- Stand for a satellite antenna, raising it to the opening in a drone's cover. Datum: the frame plate's top, under the antenna's axis; y outward, z up.
- The antenna weighs 40 g and is 48 mm across. It seats at z 47.5 and has an M12 × 1 stud 8 mm long. A thin lead leaves the stud's end and must come out sideways near the plate.
- The plate offers two M4 screws at x ±16, y 27, both on the outer side. The joint must not loosen as plastic creeps.
- A neighbouring housing begins with a lug 20.5 mm inboard of the axis.
- The head of another plate screw, 7 mm across and 4 mm high, stands under the antenna: at x 8, y −5 for one post and at x −8, y −5 for the other.
- Rotor vibration, damp and dust.
- 40,000 a year, two per aircraft.

The lead has to run down inside, so the post is a hollow cone: 36 mm across at the foot, 1.5° of draft, walls about 2.5 mm. That leaves 2.5 mm to the housing's lug inboard, and inside the foot about 2.5 mm round the plate screw's head. A slot across the foot lets the lead out on either side.

At the top an 8 mm deep boss takes the whole M12 × 1 stud. The hole is moulded undersize and tapped afterwards, which saves an unscrewing core.

Both screws are on one side, so a 3.5 mm flange reaches out to them and two sloping ribs tie it to the cone. The flange has 7 mm holes for steel sleeves with a head 11 mm across and 1 mm thick. That head laps the plastic by 2 mm all round and holds the flange down; an M4 cap screw's own head is only 7 mm across, so a plain sleeve would not do. The screws clamp on steel, and creep in the plastic does not slacken them.

Glass-filled nylon is stiff enough for 40 g on a short post. At 40,000 a year, moulding gives cone, ribs and flange in one piece.

CAD program (build123d, mm):

```python
"""Antenna post."""

import math
from collections import namedtuple
from build123d import *

UP = (0, 0, 1)
DOWN = (0, 0, -1)
FORE = (1, 0, 0)
LEFT = (0, 1, 0)
ORIGIN, BOTH, CUT = (0, 0, 0), (1, -1), Mode.SUBTRACT
Hole = namedtuple("Hole", "at along d depth tap ream sink pitch", defaults=(0, 0, 0, 0))
WALL = 2.5
FRAME_Z, FRAME_H = 525, 70
FRAME_TOP = FRAME_Z + FRAME_H / 2
BEAM_Y = 183
PLATE_T = 2.5
PLATE_TOP = FRAME_TOP + PLATE_T
CORNER_SCREWS = [(234, BEAM_Y), (266, BEAM_Y), (298, BEAM_Y)]
LIMITER_D = 7  # frame screws clamp on steel sleeves where they pass through plastic
HOUSING_LUG = 3.5
ANTENNA_X = 250
ANTENNA_Y = 156
ANTENNA_Z = 610


def slope(angle):
    return math.tan(math.radians(angle))


def facing(at, way):
    """The plane through a point that looks along a direction; its own X is X, or Y if it looks along X."""
    way = Vector(way).normalized()
    side = Vector(LEFT if abs(way.X) > 0.99 else FORE)
    return Plane(origin=at, x_dir=side - way * side.dot(way), z_dir=way)


def oblong(w, h, r=0):
    with BuildSketch(mode=Mode.PRIVATE) as sketch:
        if 2 * r >= min(w, h):
            SlotOverall(max(w, h), min(w, h), rotation=90 * (h > w))
        elif r:
            RectangleRounded(w, h, r)
        else:
            Rectangle(w, h)
    return sketch.sketch


def outline(points, r=0):
    """A closed outline with rounded corners; a third number gives a corner its own radius."""
    turning = sum(a[0] * b[1] - a[1] * b[0] for a, b in zip(points, points[1:] + points[:1]))
    with BuildSketch(mode=Mode.PRIVATE) as sketch:
        Polygon(*[p[:2] for p in points[::1 if turning > 0 else -1]], align=None)
        for p in points:
            if radius := p[2] if len(p) > 2 else r:
                fillet(sketch.vertices().sort_by_distance((*p[:2], 0))[0], radius)
    return sketch.sketch


def prism(plane, sketch, depth, draft=0, mode=Mode.ADD, both=False):
    """A sketch extruded from a plane, narrowing by its draft."""
    solid = extrude(sketch, amount=depth, taper=draft, mode=Mode.PRIVATE).solid()
    if both:
        solid = solid.fuse(solid.mirror(Plane.XY))
    return add(plane.location * solid, mode=mode)


def block(at, way, w, h, depth, r=0, draft=0, mode=Mode.ADD, both=False):
    """A rounded block or pocket; with a negative draft it widens."""
    if draft < 0:
        grow = depth * slope(-draft)
        return block(Vector(at) + Vector(way) * depth, -Vector(way), w + 2 * grow, h + 2 * grow, depth, r and r + grow, -draft, mode)
    return prism(facing(at, way), oblong(w, h, r), depth, draft, mode, both)


def post(at, way, d, depth, draft=0, mode=Mode.ADD):
    """A round boss or hole, narrowing by its draft."""
    plane = facing(at, way)
    return add(Solid.make_cone(d / 2, max(d / 2 - depth * slope(draft), 0), depth, plane) if draft else Solid.make_cylinder(d / 2, depth, plane), mode=mode)


def revolved(profile, at, way):
    return facing(at, way).location * revolve(Plane.XZ * outline(profile), Axis.Z, mode=Mode.PRIVATE)


def turned(profile, at=ORIGIN, way=UP, mode=Mode.ADD):
    """A profile of radii and heights, revolved."""
    return add(revolved(profile, at, way), mode=mode)


def drilled(holes):
    """Drilled holes with their points; a thread stops three pitches short of the hole's end."""
    tools = []
    for h in holes:
        r = (h.ream or h.d) / 2
        wall = [(h.tap / 2, 0), (h.tap / 2, thread_depth(h)), (r, thread_depth(h))] if h.tap else [(r, 0)]
        if h.sink:
            wall[:1] = [(h.sink / 2, 0), (wall[0][0], h.sink / 2 - wall[0][0])]
        tools.append(revolved([(0, 0), *wall, (r, h.depth), (0, h.depth + 0.3 * h.d)], h.at, h.along))
    add(tools, mode=CUT)


def thread_depth(hole):
    return round(hole.depth - 3 * (hole.tap - hole.d), 1)


POST_SCREWS = [(x - ANTENNA_X, y - ANTENNA_Y) for x, y in CORNER_SCREWS[:2]]
ANTENNA_HOLE = Hole((0, 0, ANTENNA_Z - PLATE_TOP), DOWN, 11, 14, tap=12, pitch=1)
cast = False

high = ANTENNA_Z - PLATE_TOP
with BuildPart() as tower:
    post(ORIGIN, UP, 36, high, 1.5)
    prism(Plane.XY, outline([(-15, 0), (15, 0), (24, 34), (-24, 34)], 5), HOUSING_LUG, 2)
    with BuildPart():
        for side in BOTH:
            block((side * 7, 23, 0), UP, 2.4, 18, 30, 0, 0.6)
        split(bisect_by=Plane((0, 31, HOUSING_LUG), z_dir=(0, -3, -2)))
    turned([(0, 0), (15.5, 0), (14.3, high - WALL), (8.6, high - WALL), (8.4, high - 8), (5.4, high - 8), (5.3, high), (0, high)], mode=CUT)
    for x, y in POST_SCREWS:
        post((x, y, 0), UP, LIMITER_D, HOUSING_LUG, mode=CUT)
    block((0, -6, 0), UP, 50, 9, 14, 0, 4, CUT)
    if not cast:
        drilled([ANTENNA_HOLE])

result = tower.part
```
